- Holds a sealed spherical roller bearing in the middle of a rod's eye, one ring from each side.
- The eye is 60 mm wide with a straight bore of 90 mm and no shoulder.
- The bearing is 90 mm outside and 28 mm wide, centred. Only the outer 5 mm of its side may be touched; the seal inside that must stay free.
- A pin of 50 mm holds the bearing. Beside the bearing the pin, and on the other side its spacer, are 60 mm across; they turn against the eye by up to 140°.
- The fork's ears run 4 mm from the eye's faces, so nothing may stand out much.
- Axial load is slight; dust is the main enemy.
- The rings are fitted once, with the bearing.
- 800 a year.

A straight bore is quick to machine but holds nothing sideways, so these rings become the shoulders. Each is 16 mm long, half of what the bearing leaves free, and ends flush with the eye.

At 90.1 mm the ring presses 0.1 mm tight in the bore. With so little axial load it needs no groove, circlip or screws. A circlip would also leave the eye open to dust.

The side toward the bearing is bored out to 80 mm for 3 mm of depth, so only the outer race is touched. The rest closes down to 61 mm, which leaves half a millimetre round the pin and keeps coarse dust off the seal. S355 tube is nearly the shape already, so little metal is turned away.

The model, in CadQuery:

```python
"""Bearing retainer."""

import cadquery as cq

LEAD = 0.8  # lead-in chamfer of bores and shaft ends
PRESS = 0.05  # the ring is twice this larger than its bore
DRIVE_BEARING = (50, 90, 28)  # BS2-2210-2RS
DRIVE_WIDTH = 60
DRIVE_SLEEVE = 60

RETAINER_LENGTH = (DRIVE_WIDTH - DRIVE_BEARING[2]) / 2


def make_bearing_retainer():
    return (
        cq.Workplane("XY")
        .circle(DRIVE_BEARING[1] / 2 + PRESS)
        .extrude(RETAINER_LENGTH)
        .edges("%CIRCLE")
        .chamfer(LEAD)
        .faces("<Z")
        .workplane(origin=(0, 0, 0))
        .cboreHole(DRIVE_SLEEVE + 1, 80, 3)
    )


result = make_bearing_retainer()
```
